The mast of a stacker truck is bolted to the back of its welded chassis at six places. At each one a pad fills the gap between the two.

Requirements, measured from the pad's centre:
- The gap between the chassis's 15 mm rear plate and the mast's front face is 25 mm.
- Two M20 class 10.9 bolts pass through from the chassis side, 80 mm to the left and right, each tightened to about 150 kN.
- At two of the six places a 16 mm dowel from the mast enters 20 mm deep at the centre and fixes the mast's position. All six pads should be interchangeable.
- The truck's weight pulls or pushes with up to 9 kN per pad.
- Welding will have distorted the rear plate a little.
- Quantity: 180 a year.

The pad mainly has to stand up to bolt clamping and put the dowel in the right place. I flame-cut it from 30 mm S355, 230 x 70 mm with R10 corners, and weld it to the rear plate. On the distorted plate the six pads don't line up, so their faces are then milled in one setting to a common plane, 25 mm from the rear plate. The program shows the finished 25 mm. From a bolt's head, which bears on a 28 mm circle, the force spreads at about 30 degrees through the 15 mm rear plate and reaches the pad on a 45 mm circle. Less the 22 mm hole that is about 1,230 mm², so 150 kN presses with about 120 MPa, roughly a third of the steel's yield strength. The 9 kN from the truck hardly changes that.

The holes are made only after welding, because weld shrinkage would move them. The bolt holes are 22 mm, 1 mm free all round an M20, so the bolts only clamp. The centre hole is reamed to 16.1 mm for the dowel, which does the locating. The blanks are welded on without holes, so none has a wrong place. Every pad then gets the centre hole, though only two use it, so that all six are machined alike.

The part in OpenSCAD (millimetres):

```openscad
// Mast pad. The origin is the centre of its face on the rear plate; y points to the mast, z up.

$fn = 96;

CLEAR_20 = 22;
BODY_END = 925;
MAST_BOLT_PITCH = 160;
MAST_Y = 975;
CROSS_T = 25;
CROSS_Y = MAST_Y - CROSS_T;
SIDES = [1, -1];

pad_t = CROSS_Y - BODY_END;
pad_size = [230, 70];
corner_r = 10;
dowel_d = 16.1;

// The profile is drawn in x and z, and extruded along y.
translate([0, pad_t, 0])
    rotate([90, 0, 0])
        linear_extrude(pad_t)
            difference() {
                offset(r = corner_r) offset(delta = -corner_r)
                    square(pad_size, center = true);
                for (k = SIDES)
                    translate([k * MAST_BOLT_PITCH / 2, 0])
                        circle(d = CLEAR_20);
                circle(d = dowel_d);  // dowel
            }
```
